Design the piece that passes a robot joint's torque, 56 Nm at peak, from its gear to the next link. Depths count from the face of the link's rim, into the link. The rim has a Ø78 bore with its floor at 12.3 mm, a ledge that is open inside Ø74 for screw heads and wires. Ten M4 × 10 countersunk screws come radially through it at 5.2 mm, at 18° and every 36°, their tips on a 32.9 mm radius; a slot at 0° takes a Ø3 pin. The gear's toothed ring is Ø59.98 and lies from 0.8 to 7.3 mm; twelve M3 screws on a 54 mm circle clamp it from the link's side. The gear's bearing ring, Ø63, ends at 0.8 mm. A cable tube with a Ø11.46 end is bonded in on the axis. Operators undo the radial screws at repairs. Yearly need: 6,000.

The M4 screws get only about 6 mm of thread and are undone at repairs, so the flange is 7075-T6, whose threads are stronger than those of softer aluminium. It is turned, then drilled and tapped in a jig.

It is a shallow cup. The 5 mm floor takes the twelve M3 screws, which pass on 56,000 / 27 / 12 = 173 N each. A Ø60 recess centres the toothed ring. The wall round it is 9 mm thick and holds the radial threads, at 56,000 / 39 / 10 = 144 N each.

The outside is Ø77.93, which slides into the Ø78 bore by hand. The wall stops at 0.9 mm, 0.1 mm short of the bearing ring, so the screws clamp the toothed ring and not the wall. A Ø2.98 hole grips the pin, and a Ø11.5 bore leaves a thin film of glue round the tube.

The part in FreeCAD (millimetres):

```python
"""Large output flange. The face of the link's rim lies at z = -58.2; depths into the link run toward -z, so the cup opens upward."""

import math
import FreeCAD as App
import Part
from FreeCAD import Vector

SPIGOT_PLAY = 0.07
DOWEL_GRIP = 0.02  # a hole that alone holds its dowel is reamed this much under size
LEAD = 0.5  # lead-in chamfer
BREAK = 0.3  # broken edge
CLEAR = {2: 2.4, 2.5: 2.9, 3: 3.4, 4: 4.5, 6: 6.6}
SEAM_GAP = 0.2
KEY_PIN = (3, 8)
TUBE_END_D = 11.5

end = -58  # z of the barrel's output end
spigot_r = 39
coupling = (10, 4, 10)  # radial screws: count, thread, length
screw = 3  # thread of the inner screws
spline = (30, -65.5, 6.5)  # rigid spline: radius, z, width
flange_screws = (12, 27, 16)  # count, radius, length
flange_t = 5

screw_z = -coupling[1] - 1.2  # the coupling's screws and dowel, from the rim's face
flange_z = spline[1] - flange_t
seat_z = end - SEAM_GAP  # face of the rim that takes the output flange


def contour(profile):
    """The closed path through corners (r, z) or (r, z, chamfer)."""
    path = []
    for before, corner, after in zip(profile[-1:] + profile[:-1], profile, profile[1:] + profile[:1]):
        p = Vector(corner[0], 0, corner[1])
        if len(corner) == 2:
            path.append(p)
            continue
        a = (Vector(before[0], 0, before[1]) - p).normalize()
        b = (Vector(after[0], 0, after[1]) - p).normalize()
        path += [p + a * corner[2], p + b * corner[2]]
    return path + path[:1]


def section(profile):
    """The face inside such corners."""
    return Part.Face(Part.makePolygon(contour(profile)))


def polar(radius, angle, z=0):
    return Vector(radius * math.cos(math.radians(angle)), radius * math.sin(math.radians(angle)), z)


def radial_hole(d, angle):
    """A hole through the spigot's wall, from the outside toward the axis."""
    depth = spigot_r - spline[0] + 1
    return Part.makeCylinder(d / 2, depth, polar(spigot_r, angle, seat_z + screw_z), polar(-1, angle))


outside, recess, top, bore = spigot_r - SPIGOT_PLAY / 2, spline[0], seat_z - 0.9, TUBE_END_D / 2
output_flange_profile = [(bore, flange_z, BREAK), (outside, flange_z, LEAD), (outside, top, BREAK),
                         (recess, top, LEAD), (recess, spline[1]), (bore, spline[1])]

part = section(output_flange_profile).revolve(Vector(0, 0, 0), Vector(0, 0, 1), 360)

count, radius = flange_screws[:2]
holes = [Part.makeCylinder(CLEAR[screw] / 2, flange_t + 2, polar(radius, 360 * k / count, flange_z - 1))
         for k in range(count)]
holes += [radial_hole(coupling[1], (k + 0.5) * 360 / coupling[0]) for k in range(coupling[0])]
# Where the dowel enters the spigot, midway between two screws.
holes.append(radial_hole(KEY_PIN[0] - DOWEL_GRIP, 0))

result = part.cut(holes)
Part.show(result)
```
